A sliding aluminium tube in a ball launcher's column needs a guide at its foot, so that it doesn't scrape or rattle in the outer tube. The guide travels with the sliding tube.

What it meets, all on one axis, with heights from the sliding tube's lower end:
- Outer tube: 54 mm bore, aluminium.
- Sliding tube: 52 mm outside. Its foot is bored to 49.5 mm for 9 mm, followed by a 50.3 mm groove from 9 to 13 mm.
- A fixed liner, 45 mm outside, passes through the guide.
- Free length below the sliding tube: 43 mm at the lowest position.

It moves 200 mm by hand, dry, under a side load of up to 90 N, and must stay in the tube when that is pulled out for service. 2,000 are needed each year.

Acetal slides dry on aluminium and is springy enough to snap into a groove. All the shapes are round, so the bush is turned, and no mould is needed.

A 6 mm flange runs in the outer tube. At 53.7 mm it has 0.15 mm of play all round, and 90 N spreads to about 90 / (53.7 x 5.5) = 0.3 MPa. Its lower edge is bevelled, to enter the tube easily. The flange also butts against the sliding tube's end.

The spigot reaches 12 mm into the sliding tube. A bead of 50.2 mm, 9.2 mm above the flange, snaps into the groove and keeps the bush in place without glue. Above it the spigot tapers to 48.9 mm as a lead-in. The 45.6 mm bore clears the liner by 0.3 mm and leaves the spigot a wall of nearly 2 mm.

The model, in FreeCAD:

```python
"""Tube bush."""

import FreeCAD as App
import Part
from FreeCAD import Vector

BARB = 0.35  # height of a turned snap bead
LOWER_TUBE = 57
TUBE_WALL = 1.5
LINER = 45
GUIDE_H = 6
GUIDE_SPIGOT = 12
TUBE_GUIDE_SEAT = 49.5
GROOVE_Z = 9


def guide_profile(slides_in, sits_in):
    """Outside of a slide bush: its flange runs in the lower tube, its barbed spigot snaps into the upper one."""
    barb, catch = sits_in + 2 * BARB, GROOVE_Z + 0.2
    return [(slides_in - 1.3, -GUIDE_H), (slides_in - 0.3, 0.5 - GUIDE_H), (slides_in - 0.3, 0), (sits_in, 0), (sits_in, catch), (barb, catch), (barb, catch + 0.5), (sits_in - 0.6, GUIDE_SPIGOT)]


TUBE_GUIDE, TUBE_GUIDE_BORE = guide_profile(LOWER_TUBE - 2 * TUBE_WALL, TUBE_GUIDE_SEAT), LINER + 0.6
profile = [(TUBE_GUIDE_BORE, -GUIDE_H), *TUBE_GUIDE, (TUBE_GUIDE_BORE, GUIDE_SPIGOT)]
arc = 360

points = [Vector(d / 2, 0, z) for d, z in profile]
face = Part.Face(Part.makePolygon(points + [points[0]]))
body = face.revolve(Vector(0, 0, 0), Vector(0, 0, 1), arc)

result = body
Part.show(result)
```
